Protect a solar charge controller's circuit board from rain, and let the user see its two indicator lamps.

Heights are from the mounting plate; x and y are from the board's middle.
- The board is 92 x 58 mm, with its top at 6.1 mm. It rests on M3 threaded posts at x = ±40 and y = ±23 mm. Keep 12 mm free above it for components.
- A rubber gasket lies on the plate: a frame 3 mm thick, 103 x 69 mm outside and 93 x 59 mm inside. It needs 20% squeeze, the same at every assembly.
- On the +y side the gasket rises into a cable block, 77.2 mm wide at the plate and 16.2 mm high, with flanks at 70 degrees. It must be squeezed by about 1 mm.
- There is 30 mm of room above the plate.
- M3 x 8 screws with 7 mm sealing washers are available.
- Flame-retardant, outdoors, 10,000 a year.

Clear polycarbonate, V0 grade, shows the lamps without windows or light pipes. The grade must also be UV-stabilised, because plain polycarbonate yellows and turns brittle in the sun. The cover is 100 x 66 mm, so its 2 mm wall runs along the middle of the gasket's frame.

Four wells reach down from the roof to the board. Their floors stand on it at 6.1 mm, so the screws clamp cover and board to the posts together. That also fixes the rim at 2.4 mm and squeezes the gasket by 0.6 mm, however hard the screws are turned. The wells are 7.6 mm wide at the bottom, for the 7 mm washers.

The roof's top is at 23.5 mm, which leaves 15.4 mm over the board. A notch 15 mm high and 76 mm wide, both measured from the plate like the block (it is 74.3 mm wide at the rim), takes the cable block and wedges it by 1.2 mm.

The notch is widest at the rim, and walls and wells have about 1 degree of draft. A two-plate mould parted at the rim is therefore enough, fed at the middle of the roof.

CAD program (CadQuery, mm):

```python
"""Controller cover."""

import math

import cadquery as cq

PLATE_SHEET = 1.5
BOARD = (92, 58, 1.6)
STANDOFF = 6
BOARD_SCREWS = [(x, y) for x in (-40, 40) for y in (-23, 23)]
COVER, COVER_WALL, COVER_R, BOARD_TOP = (100, 66, 23.5), 2, 4, STANDOFF + BOARD[2] - PLATE_SHEET
GASKET = 3
SQUEEZE = 0.6
RIM = GASKET - SQUEEZE
NOTCH = (76, 15)
NOTCH_FLANK = 70

(length, width, height), w = COVER, COVER_WALL

cover = (
    cq.Workplane("XY", origin=(0, 0, RIM))
    .placeSketch(cq.Sketch().rect(length, width).vertices().fillet(COVER_R))
    .extrude(height - RIM, taper=1)
    .faces(">Z")
    .edges()
    .fillet(2.5)
)
cavity = (
    cq.Workplane("XY", origin=(0, 0, RIM))
    .placeSketch(cq.Sketch().rect(length - 2 * w, width - 2 * w).vertices().fillet(COVER_R - w))
    .extrude(height - RIM - w, taper=1)
    .faces(">Z")
    .edges()
    .fillet(1)
)
cover = cover.cut(cavity)

# wells that press the board down and set the gasket's squeeze
well_depth = height - w - BOARD_TOP
well_draft = math.degrees(math.atan((5.8 - 5.5) / well_depth))
wells = (
    cq.Workplane("XY", origin=(0, 0, BOARD_TOP))
    .pushPoints(BOARD_SCREWS)
    .circle(5.5)
    .extrude(well_depth, taper=-well_draft)
)
screw_holes = (
    cq.Workplane("XY", origin=(0, 0, BOARD_TOP))
    .pushPoints(BOARD_SCREWS)
    .circle(1.7)
    .extrude(w)
)
well_bores = (
    cq.Workplane("XY", origin=(0, 0, BOARD_TOP + w))
    .pushPoints(BOARD_SCREWS)
    .circle(3.8)
    .extrude(well_depth, taper=-well_draft)
)
cover = cover.union(wells).cut(screw_holes).cut(well_bores)

notch_width, notch_height = NOTCH
notch_top = notch_width - 2 * notch_height / math.tan(math.radians(NOTCH_FLANK))
notch = (
    cq.Workplane("XZ", origin=(0, width / 2, 0))
    .polyline(
        [
            (-notch_width / 2, 0),
            (notch_width / 2, 0),
            (notch_top / 2, notch_height),
            (-notch_top / 2, notch_height),
        ]
    )
    .close()
    .extrude(1.5 * w)
)

result = cover.cut(notch)
```
